Two ball screws drive this crossbar, which pushes a battery pack out of its carriage or pulls it back in. Datum: midway between the screws, on their axes' level; x across, z up.

- Ball nuts at x = ±494: body 40, six M6 screws on a 51 circle at 45°, 90° and 135° from +x, and opposite. Flanges lie on the rear face.
- Guide sleds, welded behind: x from ±493 to ±503, z 95 to 185.
- Push arms, 80 square and 179 long, welded in front at x = ±350, z 45. A 10 mm push plate is welded across their front ends.
- Pull hook's lugs, welded in front at x = ±17, z 90.

Room: walls at x = ±533, guide rails reaching in to ±515 at z 130 to 150, rollers and side guides up to z −70, a sensor through the wall at +x that reaches in to 520 and up to z −52, roof ribs down to z 227. Peak force is 10 kN, pushing or pulling. 20 a year.

Pulling decides the size. The hook pulls in the middle, and the nuts hold 494 mm to each side: 5 kN × 494 mm = 2.47 kN·m. A plate 230 mm high and 20 mm thick has 230 × 20²/6 = 15,300 mm³, so it sees 161 N/mm². S235 takes that. By itself the plate would also bow 6 mm and tip the nuts by 1.1°, which is too much for ball nuts. The push plate prevents it: it keeps the arms from spreading, so only the 144 mm from arm to nut can flex freely, and the nuts tip by about 0.1°. Pushing is milder, because the arms stand close to the nuts.

I laser-cut it in one piece. The lower part is 1048 mm wide, to surround the nuts, and stays 9 mm off the walls. Above them it narrows to 1006 mm, level with the sleds' outer faces. That clears the rails by 12 mm.

The nut holes are 40.4 mm, which leaves the nuts a little play to settle on their screws before they are tightened. Their M6 screws thread into the plate itself. Sleds, arms and lugs are welded straight to its flat faces.

The nuts need true seats. Welding pulls the plate out of flat, and a warp of only 0.2 mm across a 62 mm flange tilts the nut by 0.2°, which wears it and its screw. So after welding, the rear face is milled 1 mm deep and 70 mm across around both nut holes, in one set-up and square to the sleds' outer faces. The nuts then sit 1 mm further forward on their screws, and the plate keeps 19 mm under their flanges for the M6 threads.

CAD program (FreeCAD, mm):

```python
"""Pusher yoke. Here the screws' axes lie at z = 790, and y runs from the front face, 0, to the rear one, 20."""

import math
import FreeCAD as App
import Part
from FreeCAD import Vector


def row(first, pitch, count):
    return [first + pitch * i for i in range(count)]


def circle(diameter, angles, about=(0, 0)):
    return [(about[0] + diameter / 2 * math.cos(math.radians(a)), about[1] + diameter / 2 * math.sin(math.radians(a))) for a in angles]


GUIDE_20_TOP = 30  # size 20
SIX_HOLES = (*row(45, 45, 3), *row(225, 45, 3))
PUSH_NUT_BODY, PUSH_NUT_CIRCLE = 40, 51  # DIN 69051-5, form B
BK17_AXIS = 39  # BK and BF screw supports
MOUTH_X = 533
YOKE_T = 20
YOKE_Z = (745, 975)
PUSH_SCREW_X = MOUTH_X - BK17_AXIS
PUSH_SCREW_Z = 790
SKIM = 1  # what the mill takes off the welded plate to give the nuts true seats
NUT_SEAT_D = 70
Y = Vector(0, 1, 0)


def holes(d, span, points):
    """Cylinders along y over span, at the (x, z) points."""
    return [Part.makeCylinder(d / 2, span[1] - span[0], Vector(x, span[0], z), Y) for x, z in points]


SLED_X = MOUTH_X - GUIDE_20_TOP
PUSH_NUT_AT = (PUSH_SCREW_X, PUSH_SCREW_Z)

ear, low, high = PUSH_SCREW_X + 30, *YOKE_Z
half = [(ear, low), (ear, PUSH_SCREW_Z + 45), (SLED_X, PUSH_SCREW_Z + 65), (SLED_X, high)]
outline = [(0, low), *half, (0, high), (0, low)]
part = Part.Face(Part.makePolygon([Vector(x, 0, z) for x, z in outline])).extrude(Y * YOKE_T)
for hole in (
    holes(NUT_SEAT_D, (YOKE_T - SKIM, YOKE_T), [PUSH_NUT_AT])  # milled after welding, in one set-up
    + holes(PUSH_NUT_BODY + 0.4, (0, YOKE_T), [PUSH_NUT_AT])
    + holes(6, (0, YOKE_T), circle(PUSH_NUT_CIRCLE, SIX_HOLES, PUSH_NUT_AT))
):
    part = part.cut(hole)

# The yoke is symmetric about x = 0
result = part.fuse(part.mirror(Vector(0, 0, 0), Vector(1, 0, 0))).removeSplitter()
Part.show(result)
```
